- Joins the two tubes of an antenna pole on a survey boat, end to end and in line.
- Tubes: aluminium, 22 mm outside, 18 mm bore with some scatter, 242 mm long each. Joined, they must measure 500 mm.
- Load: a 40 N side knock at the antenna's top, 344 mm above the middle of the joint.
- The joint is never taken apart.
- Rain, spray and sun.
- Three a year.

Two tubes of 242 mm leave 16 mm to make up, so the ferrule is a 16 mm band of the tubes' own diameter with a spigot at each end. It is turned from 6061-T6 bar, the same metal family as the tubes, and anodised.

The spigots are 17.7 mm in diameter. That leaves 0.15 mm all round, which takes up the scatter of the bore and gives epoxy a proper film. A press fit would depend on each tube.

At the root of the lower spigot the knock gives 40 × 0.352 = 14.1 N m. In solid metal that is 14,100 / 544 = 26 MPa, so there is no point in boring it out. Length matters more: over 30 mm the glue is pressed with about 5 MPa at the ends, which epoxy bears.

A 1 mm chamfer leads each spigot in, and the band's edges are broken by 0.5 mm.

The part in build123d (millimetres):

```python
"""Pole ferrule."""

from build123d import *

LEAD_IN = 0.5
POLE_D = 22
POLE_WALL = 2
POLE_GAP = 0.3
FERRULE_H = 16  # the band between the pole's two lengths
ADAPTER_SPIGOT = 30


def turned(outline):
    """A piece turned about z; its outline is (radius, z)."""
    with BuildPart() as part:
        with BuildSketch(Plane.XZ):
            Polygon(*outline, align=None)
        revolve(axis=Axis.Z)
    return part.part


SPIGOT_R = POLE_D / 2 - POLE_WALL - POLE_GAP / 2
FERRULE_HALF = [(r, FERRULE_H / 2 + z) for r, z in ((SPIGOT_R - 1, ADAPTER_SPIGOT), (SPIGOT_R, ADAPTER_SPIGOT - 1), (SPIGOT_R, 0), (POLE_D / 2 - LEAD_IN, 0), (POLE_D / 2, -LEAD_IN))]

half = [(0, FERRULE_H / 2 + ADAPTER_SPIGOT), *FERRULE_HALF]

result = turned([*[(r, -z) for r, z in half], *half[::-1]])
```
